This part joins a drilling spindle to a robot's tool flange, with the spindle lying across the flange.

- Datum: the flange's axis and face, x along the spindle.
- Flange: 160 mm across, six M10 on a 125 mm circle, first at 30° from x, a 10 mm dowel at x = 62.5, and an 80 mm centring bore.
- Spindle: a flat-bottomed body, 160 mm wide, from x = −135 to 156. Its axis is 120 mm from the flange. It has M10 threads at x = −110, 110 and 145, y = ±58, and 8 mm dowels at (−80, 58) and (80, −58).
- A conduit clamp on each side: two M6, 90 mm apart about x = −114, on a foot 106 mm long.
- A coolant block on the rear end: two M8 at y = −72 and −12.
- Spare threads: two M6 on each side, at x = 20 and 200.
- Load: 31 kg of spindle and up to 1 kN of drilling thrust. Weight counts at the arm's end. Coolant.
- 20 a year.

The flange screws end up under the spindle, so their heads must vanish into the plate. At 40 mm thickness I sink them 20 mm and keep 20 mm under the heads. The spindle goes on afterwards, screwed from the flange side. Its M10 holes lie at least 124 mm from the axis, outside the 160 mm flange, so the heads can be reached.

The plate is 397 × 206 mm and runs from x = −171 to 226. The rear end lies just past the clamps' feet. The thick edges take the M6 and M8 threads for the clamps and the coolant block.

A recess of 80 mm, 12 mm deep, holds a ring that centres the plate in the flange. The dowel holes fix its angle and the spindle's place.

In 6061-T6 it weighs about 8.5 kg, and steel would weigh nearly three times that. It is milled from plate and anodised against the coolant.

The part in CadQuery (millimetres):

```python
"""Head plate."""

import math
import cadquery as cq


def ring(d, count):
    """Evenly spaced places on a bolt circle."""
    angles = [math.radians(180 / count + 360 * k / count) for k in range(count)]
    return [(d / 2 * math.cos(a), d / 2 * math.sin(a)) for a in angles]


def grid(us, vs):
    return [(u, v) for u in us for v in vs]


def row(count, pitch, middle=0):
    return [middle + pitch * (k - (count - 1) / 2) for k in range(count)]


PITCH = {3: 0.5, 4: 0.7, 5: 0.8, 6: 1, 8: 1.25, 10: 1.5, 12: 1.75, 16: 2, 20: 2.5, 24: 3}
CLEAR = {3: 3.4, 4: 4.5, 5: 5.5, 6: 6.6, 8: 9, 10: 11, 12: 13.5, 16: 17.5, 20: 22}
LEAD_IN = 0.8
CLAMP_SCREWS = row(2, 90)
FLANGE_PILOT = 80
FLANGE_HOLES = ring(125, 6)
FLANGE_DOWEL = [(62.5, 0)]
HEAD_FROM = -171
HEAD_TO = 226
HEAD_WIDTH = 206
HEAD_THICKNESS = 40
HEAD_CORNER = 8
HEAD_CLAMP_X, HEAD_GRIP, HEAD_SPARE_X = -114, 20, (20, 200)
SPINDLE_SCREWS, SPINDLE_DOWELS, PILOT_SEAT = grid([-110, 110, 145], row(2, 116)), [(-80, 58), (80, -58)], 12
MANIFOLD_SCREWS = [(-72, 0), (-12, 0)]


def tap(body, plane, d, depth, spots):
    """Tapped holes, each with its tap drill running on three pitches deeper."""
    tap_drill = round(d - PITCH[d], 1)
    return (
        body.copyWorkplane(cq.Workplane(plane))
        .pushPoints(spots)
        .hole(d, depth)
        .pushPoints(spots)
        .hole(tap_drill, depth + 3 * PITCH[d])
    )


def make_head_plate():
    plate = (
        cq.Workplane("XY")
        .center((HEAD_TO + HEAD_FROM) / 2, 0)
        .box(HEAD_TO - HEAD_FROM, HEAD_WIDTH, HEAD_THICKNESS, centered=(True, True, False))
        .edges("|Z")
        .fillet(HEAD_CORNER)
    )

    # pilot seat with its lead-in, from below
    plate = (
        plate.copyWorkplane(cq.Workplane("XY"))
        .circle(FLANGE_PILOT / 2)
        .cutBlind(PILOT_SEAT)
        .faces("<Z")
        .edges(cq.selectors.RadiusNthSelector(-1))
        .chamfer(LEAD_IN)
    )

    # screws and dowels, from above
    plate = (
        plate.copyWorkplane(cq.Workplane("XY", origin=(0, 0, HEAD_THICKNESS)))
        .pushPoints(FLANGE_HOLES)
        .cboreHole(CLEAR[10], 22, HEAD_THICKNESS - HEAD_GRIP)
        .pushPoints(SPINDLE_SCREWS)
        .hole(CLEAR[10])
        .pushPoints(FLANGE_DOWEL)
        .hole(10)
        .pushPoints(SPINDLE_DOWELS)
        .hole(8, 10)
    )

    # tapped holes at mid-thickness of the long sides and of the manifold end
    side_screws = [(x, 0) for x in (*(HEAD_CLAMP_X + u for u in CLAMP_SCREWS), *HEAD_SPARE_X)]
    for side in (-1, 1):
        face = cq.Plane(
            origin=(0, side * HEAD_WIDTH / 2, HEAD_THICKNESS / 2), xDir=(1, 0, 0), normal=(0, side, 0)
        )
        plate = tap(plate, face, 6, 14, side_screws)
    end = cq.Plane(origin=(HEAD_FROM, 0, HEAD_THICKNESS / 2), xDir=(0, 1, 0), normal=(-1, 0, 0))
    return tap(plate, end, 8, 20, MANIFOLD_SCREWS)


result = make_head_plate()
```
